Inside a width clamp of a wearable hip drive, a hinged jaw has to press on a flat thin-walled tube without denting its middle. This loose piece goes between them.

- The tube is 23 mm high and 11 thick, with corner radii of 2.5 and a 1.5 mm wall.
- With the clamp open, the jaw's face is 4.15 mm behind the tube. It is flat for 3 mm above and below the tube's middle, then slopes away by 4.35 mm over the next 17.
- The jaw pushes with 1,440 N and tilts a little as it closes.
- Along the tube there is room for 17.4 mm.
- The piece must stay in place when the clamp is open and the tube slides by 30 mm.
- Yearly need: 6,000.

The jaw tilts, but the tube needs even pressure, so the shoe has to rock. Its back is crowned by 0.8 mm over 8 mm of height and meets the flat of the jaw. Its front is flat and settles on both edges of the tube, where the side walls stand behind it.

It is 4 mm thick at the crown, which leaves 0.15 mm of play when open. If the tube bears only at its edges, 9 mm from the middle, the shoe sees 720 N x 9 mm / 45 mm³ = 143 MPa. 6061-T6 yields near 275.

Two lips reach 2.5 mm over the tube's top and bottom, with 0.15 mm of play each, so the shoe can't drop. Two heels behind them limit how far it can rock on the jaw.

The section is constant, so it is extruded, sawn to 17 mm and tumbled to take off the saw's burrs. No other cut is needed.

CAD program (CadQuery, mm):

```python
"""Clamp shoe."""

import cadquery as cq

BAR_H = 23
BAR_T = 11
BAR_CORNER = 2.5
COLLAR_W = 21
COLLAR_SKIN = 1.6
COLLAR_PLAY = 0.1
COLLAR_SEAL_T = 2
SHOE_T, SHOE_CROWN, SHOE_LIP, SHOE_HEEL, SHOE_PLAY = 4, 0.8, 1.2, 2.1, 0.15
PASSAGE = (-BAR_T / 2 - 0.4, BAR_T / 2 + COLLAR_PLAY, BAR_H / 2 + 0.15)  # the tube's hole in the clamp's end wall: its rear and front face, and its half height, which alone is used here
SHOE_Y = -BAR_T / 2 - SHOE_PLAY


SHOE_L = COLLAR_W - COLLAR_SKIN - COLLAR_SEAL_T - 0.4


def shoe_section():
    """Its crowned back rocks on the rear jaw, so that it presses on both edges of the bar; two lips keep it on the bar, and two heels on the jaw."""
    half, back, tip = PASSAGE[2], SHOE_Y - SHOE_T, SHOE_Y + BAR_CORNER
    side = [(SHOE_Y, half), (tip, half), (tip, half + SHOE_LIP), (back - SHOE_HEEL, half + SHOE_LIP), (back + SHOE_CROWN, 4)]
    return (
        cq.Workplane("YZ")
        .polyline(side)
        .threePointArc((back, 0), (side[-1][0], -side[-1][1]))
        .polyline([(y, -z) for y, z in side[-2::-1]], includeCurrent=True)
        .close()
    )


result = (
    shoe_section()
    .extrude(SHOE_L / 2, both=True)
    # the inner corners, beside the bar
    .edges("|X").edges(">>Y[-2]").fillet(BAR_CORNER - 0.3)
    # the outer corners of the lips and heels
    .faces("<Z or >Z").edges("|X").fillet(0.4)
)
```
